- Tread for a crawler that drives on wet steel walls, held on by magnets.
- Sits on a stainless rim, 257 mm outside diameter and 65 mm wide, already welded into its wheel.
- The axle stands 145 mm above the steel with the tyre unloaded.
- The magnets hang 9 mm above the steel. Under 3.5 kN a wheel the tyre may sink by 5 mm at most.
- Peak load 5 kN when a magnet passes a weld; peak torque 250 N m, both ways.
- Must turn on the spot and push water and paint chips aside.
- Four per machine, 160 a year.

Grip and stiffness pull against each other: soft rubber holds wet steel, but lets the magnets down onto it. I choose natural rubber of 70 Shore A and estimate 3.7 mm of sink at 3.5 kN, still to be tested.

It is compression moulded straight onto the primed rim and bonds as it cures. At peak torque the bond carries 1,945 N, nearly all of it above the patch that touches the steel: about 65 x 65 mm at 3.7 mm of sink, or 4,200 mm². That is under 0.5 MPa, and a vulcanised bond holds several, so it needs no mechanical key.

The tyre is 290 mm across: 12.5 mm of solid rubber under lugs 4 mm high. On each side 36 grooves run at 35° to the axle, staggered by half a pitch, and they meet past the middle to lead water out. Halfway along they are 3 mm wide at the floor and 8 at the top; they are cut straight across a round tread, and so narrow to 2.1 and 7.1 at both ends. Their flanks slope by 32° so that four mould segments can draw off; near the segments' ends the rubber has to give a little.

CAD program (CadQuery, mm):

```python
"""Tyre. Herringbone tread of 70 Shore A, vulcanised onto the welded wheel: the grooves of the two sides are staggered and meet past the middle."""

import math
import cadquery as cq

TYRE_D = 290
TYRE_W = 65
LUGS, LUG_H, LUG_ANGLE, GROOVE_W, GROOVE_DRAFT = 36, 4, 35, 3, 32  # flanks sloped for a mould of four segments
RIM_D = 257

floor, slant = TYRE_D / 2 - LUG_H, math.radians(LUG_ANGLE)
past = math.pi * TYRE_D / LUGS / 4 / math.tan(slant)
middle, length = (TYRE_W / 2 - past) / 2, (TYRE_W / 2 + past) / math.cos(slant)
widths = [(floor + h, GROOVE_W / 2 + h * math.tan(math.radians(GROOVE_DRAFT))) for h in (-1.5, LUG_H + 1)]
cutter = (
    cq.Workplane("XY", origin=(0, 0, -length / 2))
    .polyline([(r, -w) for r, w in widths] + [(r, w) for r, w in widths[::-1]])
    .close()
    .extrude(length + 6)
)

tyre = cq.Workplane("XY").cylinder(TYRE_W, TYRE_D / 2).edges("%CIRCLE").chamfer(2)
for side in (0, 1):
    groove = (
        cutter.rotate((0, 0, 0), (1, 0, 0), 180 - LUG_ANGLE if side else LUG_ANGLE)
        .translate((0, 0, middle * (1 - 2 * side)))
        .val()
    )
    grooves = [groove.rotate((0, 0, 0), (0, 0, 1), (k + side / 2) * 360 / LUGS) for k in range(LUGS)]
    tyre = tyre.cut(cq.Workplane("XY").newObject(grooves))
tyre = tyre.union(cq.Workplane("XY").cylinder(TYRE_W, floor))
tyre = tyre.cut(cq.Workplane("XY").cylinder(TYRE_W, RIM_D / 2))

result = tyre
```
